The steered axle of a cart rocks +-2° on a pin that lies lengthwise through its beam. The pin carries up to 53 kN downward, half at each end, and also keeps the axle in place endwise.

From the pin's middle, the beam's two webs stand between 65 and 85 on either side, and the pin is to be part of the beam. Inside the beam, stiffeners leave 80 mm of width for it, and the flanges 78 mm of height, both centred on the pin. Beyond the webs, flanged bronze bushes of bore 50 reach from 90 to 125. Their flanges are 75 in diameter and face the beam; leave 0.5 mm of end play at each. Frame plates stand at 140.

The finished beam will not be bored or turned, yet both ends must be in line. The motion is slow and the hall dusty. One per cart, 60 a year.

Two stub pins welded on separately would have to be lined up afterwards, and the beam can't be machined. So one bar goes right through and carries both journals, which are turned before welding. S355 suits that, because it welds to the beam's plates.

The middle is 75 in diameter and 179 long. It fills most of the 80 x 78 mm available, and its end faces, at 89.5, run against the bush flanges with the 0.5 mm of play asked. The journals are 49.85, which leaves room for the bushes to close in a little when pressed, and end at 130, short of the frame plates.

Each bush carries 26.5 kN on 50 x 35 mm, about 15 MPa. The force acts some 18 mm outside the shoulder and bends the journal with 26.5 kN x 18 mm / 12 200 mm³ = 39 MPa. That is low enough to leave the shoulder's corner plain. All outer edges have 1 mm chamfers.

CAD program (build123d, mm):

```python
"""Pivot pin. Welded through the rocking beam; both journals and both thrust faces are turned on the one piece."""

from build123d import *

SIDES = (-1, 1)  # the pin's two ends, along z
LEAD_IN = 1  # chamfer on the outer edges
PIN_D = 50
BOSS_D = 75
BOSS_L = 179
PIVOT_FIT, JOURNAL_END = 0.15, 130  # the pivot's journals keep 0.1 of play in the pressed bushes


def rims(part, *circles):
    """The circular edges about z with these radii and heights."""
    return [e for e in part.edges().filter_by(GeomType.CIRCLE) if any(abs(e.radius - r) < 0.01 and abs(e.arc_center.Z - z) < 0.01 for r, z in circles)]


radius = (PIN_D - PIVOT_FIT) / 2
with BuildPart() as pin:
    Cylinder(BOSS_D / 2, BOSS_L)
    Cylinder(radius, 2 * JOURNAL_END)
    chamfer(rims(pin, *[(r, i * z) for r, z in ((BOSS_D / 2, BOSS_L / 2), (radius, JOURNAL_END)) for i in SIDES]), LEAD_IN)

result = pin.part
```
